Please design the piece that holds the battery down in a small home robot, 2,000 a year.

The pack is 112 mm wide (x), 68 deep (y) and 38 high, and weighs 620 g. It lies on a flat steel deck. Take the middle of its footprint on the deck as the datum, with y to the rear. A foam pad, 100 x 36 x 3 mm, goes on top of the pack and is to be bonded to your piece.

Two M5 threaded posts end under the deck at x = ±75, y = -4, and their screws come from above. The frame's feet stand outside x = ±68 and ahead of y = -25.

A technician slides the pack out to the rear with your piece in place, so leave that side open. Something else closes it. The pack must not shift sideways, forward or up, even if the robot is carried upside down.

Upside down, the pack weighs only 0.62 x 9.81 = 6.1 N, so stiffness in handling matters more than strength. I bend one strip of 1.52 mm steel sheet into a hat, which needs no mould and no joint.

The bridge is 40 mm wide and its underside is 40 mm above the deck: 38 for the pack and 2 for the foam, which is squeezed from 3. The side walls stand 0.6 mm clear of the pack, so it slides, and the foam stops it rattling.

Forward movement needs its own stop. A 40 mm wide tongue runs forward from the bridge and bends down in front of the pack, again with 0.6 mm of play. Nothing is bent down at the rear, so the pack can leave that way.

The feet turn outward and have 5.5 mm holes over the M5 posts. They reach no further forward than y = -20, which clears the frame's feet. All bends have an inside radius equal to the sheet's thickness.

The part in CadQuery (millimetres):

```python
"""Battery strap. x and y start at the pack's middle; z = 0 is the underside of the bridge, 40 above the deck.

REAR_POST and BATTERY_Y count y from the robot's middle, 70 ahead of the pack's.
"""

import cadquery as cq

SHEET = 1.52
CLEAR_M5 = 5.5
REAR_POST = (75, 66)
BATTERY = (112, 68, 38)
BATTERY_Y = 70
STRAP_W = 40
BATTERY_PLAY = 0.6  # at its sides and front; the foam pad holds it still
PAD_GAP = 2

half, reach, drop = BATTERY[0] / 2 + BATTERY_PLAY - SHEET, BATTERY[1] / 2 + BATTERY_PLAY - SHEET, BATTERY[2] + PAD_GAP - 3 * SHEET
deck = -drop - 3 * SHEET

# half of the bridge with its side and foot; every bend has an inside radius of SHEET
strap = (
    cq.Workplane("XZ")
    .moveTo(0, 0)
    .lineTo(half, 0)
    .tangentArcPoint((half + SHEET, -SHEET), relative=False)
    .lineTo(half + SHEET, -SHEET - drop)
    .tangentArcPoint((half + 3 * SHEET, deck), relative=False)
    .lineTo(half + 3 * SHEET + 24, deck)
    .lineTo(half + 3 * SHEET + 24, deck + SHEET)
    .lineTo(half + 3 * SHEET, deck + SHEET)
    .tangentArcPoint((half + 2 * SHEET, -SHEET - drop), relative=False)
    .lineTo(half + 2 * SHEET, -SHEET)
    .tangentArcPoint((half, SHEET), relative=False)
    .lineTo(0, SHEET)
    .close()
    .extrude(STRAP_W / 2, both=True)
    .mirror("YZ", union=True)
)

# the battery's front stop
stop = (
    cq.Workplane("YZ")
    .moveTo(0, 0)
    .lineTo(-reach, 0)
    .tangentArcPoint((-reach - SHEET, -SHEET), relative=False)
    .lineTo(-reach - SHEET, -SHEET - 14)
    .lineTo(-reach - 2 * SHEET, -SHEET - 14)
    .lineTo(-reach - 2 * SHEET, -SHEET)
    .tangentArcPoint((-reach, SHEET), relative=False)
    .lineTo(0, SHEET)
    .close()
    .extrude(STRAP_W / 2, both=True)
)

holes = (
    cq.Workplane("XY", origin=(0, 0, deck))
    .pushPoints([(way * REAR_POST[0], REAR_POST[1] - BATTERY_Y) for way in (-1, 1)])
    .circle(CLEAR_M5 / 2)
    .extrude(SHEET)
)

result = strap.union(stop).cut(holes)
```
